A vane motor's shaft must turn a second, nearly coaxial shaft through 180°, carrying up to 0.64 N m while small misalignment does no harm. The motor shaft is 5 mm across with a flat 2 mm above its axis and 5.8 mm long; from the flat's inner end, the motor housing lies 0.4 mm behind and the other shaft's screw heads 6.1 mm ahead. A plate with two M2.5 screws 9.2 mm apart presses on the flat. On the opposite side a driven peg, 4 mm wide and spanning 5 to 9 mm from the axis, reaches back to 2 mm from the datum; it arrives endwise at assembly. Make 2,000 a year for a greased cavity 32 mm across.

Play on the shaft would hammer loose at every reversal, so this part is clamped. The shaft lies in an open seat of 5.04 mm. The face beside it stops at 1.9 mm, 0.1 mm below the flat, so the plate bears on the flat alone and all the screw force clamps the shaft.

The peg runs in a fork slot of 4.1 mm, open at its outer end, which lets the two axes stray a little. A 0.5 mm lead-in helps them meet.

At 7 mm from the axis, 0.64 N m is 91 N on one arm. The arm is 2.45 mm thick and 4.3 mm deep, and bends at less than 80 MPa even without help from the 1.5 mm floor behind the slot. Milled 420 stainless, hardened, resists wear from the peg. The thickness of 5.8 mm uses the whole flat.

The part in CadQuery (millimetres):

```python
"""Stopper guide."""

import math
import cadquery as cq

TAPS = {1.2: (0.25, 0.95), 1.6: (0.35, 1.25), 2.5: (0.45, 2.05), 3: (0.5, 2.5), 4: (0.7, 3.3), 5: (0.8, 4.2)}  # pitch, tap drill
DRILL_POINT = 140
MOUTH = 0.2  # chamfer at the mouth of a tapped or reamed hole
SHAFT_D = 5
SHAFT_FLAT_Y = 2
FRONT_FLAT_L = 5.8
DOG_W = 4
DOG_LEAD = 0.5
CLAMP_GAP = 0.1  # the retainer bears on the flat alone; its screws, at 0.3 N m, clamp with 1200 N, and the flat would lift at 1.8 N m
DRIVER_T = FRONT_FLAT_L
DRIVER_W = 14.4
DRIVER_SHOULDER_Y = -4.5
DRIVER_SEAT = SHAFT_D + 0.04
DRIVER_FACE_Y, DRIVER_SEAT_Y = SHAFT_FLAT_Y - CLAMP_GAP, (DRIVER_SEAT - SHAFT_D) / 2  # the shaft lies on the seat's bottom
FORK_W, FORK_END_Y, FORK_SLOT, FORK_SLOT_Y, FORK_FLOOR, FORK_R = 9, -9.5, DOG_W + 0.1, -3.4, 1.5, 1.5
RETAINER_PITCH = 9.2
RETAINER_TAP_DEEP = 4.2
SIDES = (-1, 1)


def point_length(d):
    return d / 2 / math.tan(math.radians(DRILL_POINT / 2))


def drill_depth(m, depth):
    """Depth of the tap drill's full diameter under a thread of that depth."""
    return depth + 1.6 * TAPS[m][0]


def mirrored(half):
    """A symmetric outline from its half on the +u side."""
    return [*half, *[(-u, v) for u, v in reversed(half)]]


def tapped(m, depth, origin, mouth=MOUTH):
    """A blind tapped hole from the origin towards -y."""
    core, deep = TAPS[m][1], drill_depth(m, depth)
    return (
        cq.Workplane("XY", origin=origin)
        .polyline([
            (0, 0), (m / 2 + mouth, 0), (m / 2, -mouth), (m / 2, -depth),
            (core / 2, -depth), (core / 2, -deep), (0, -deep - point_length(core)),
        ])
        .close()
        .revolve(360, (0, 0, 0), (0, 1, 0))
    )


def driver_outline():
    slant = (DRIVER_W - FORK_W) / 2
    return mirrored([(FORK_W / 2, FORK_END_Y), (FORK_W / 2, DRIVER_SHOULDER_Y - slant), (DRIVER_W / 2, DRIVER_SHOULDER_Y), (DRIVER_W / 2, DRIVER_FACE_Y)])


neck_y = driver_outline()[1][1]
guide = (
    cq.Workplane("XY")
    .polyline(driver_outline())
    .close()
    .extrude(DRIVER_T)
    .edges(cq.selectors.BoxSelector((-FORK_W, neck_y - 0.1, 0), (FORK_W, neck_y + 0.1, DRIVER_T)))
    .fillet(2)
)

seat = (
    cq.Workplane("XY")
    .center(0, SHAFT_D)
    .slot2D(2 * (SHAFT_D - DRIVER_SEAT_Y) + DRIVER_SEAT, DRIVER_SEAT, 90)
    .extrude(DRIVER_T)
)
fork = (
    cq.Workplane("XY", origin=(0, FORK_SLOT_Y + FORK_END_Y / 2, FORK_FLOOR))
    .rect(FORK_SLOT, -FORK_END_Y)
    .extrude(DRIVER_T)
    .edges("|Z")
    .fillet(FORK_R)
)
guide = guide.cut(seat).cut(fork)

# the fork's lead-in
guide = guide.edges(
    cq.selectors.BoxSelector(
        (-FORK_SLOT / 2 - 0.1, FORK_END_Y - 0.1, DRIVER_T - 0.1),
        (FORK_SLOT / 2 + 0.1, FORK_SLOT_Y + 0.1, DRIVER_T + 0.1),
    )
).chamfer(DOG_LEAD)

for s in SIDES:
    guide = guide.cut(tapped(2.5, RETAINER_TAP_DEEP, (s * RETAINER_PITCH / 2, DRIVER_FACE_Y, DRIVER_T / 2)))

result = guide
```
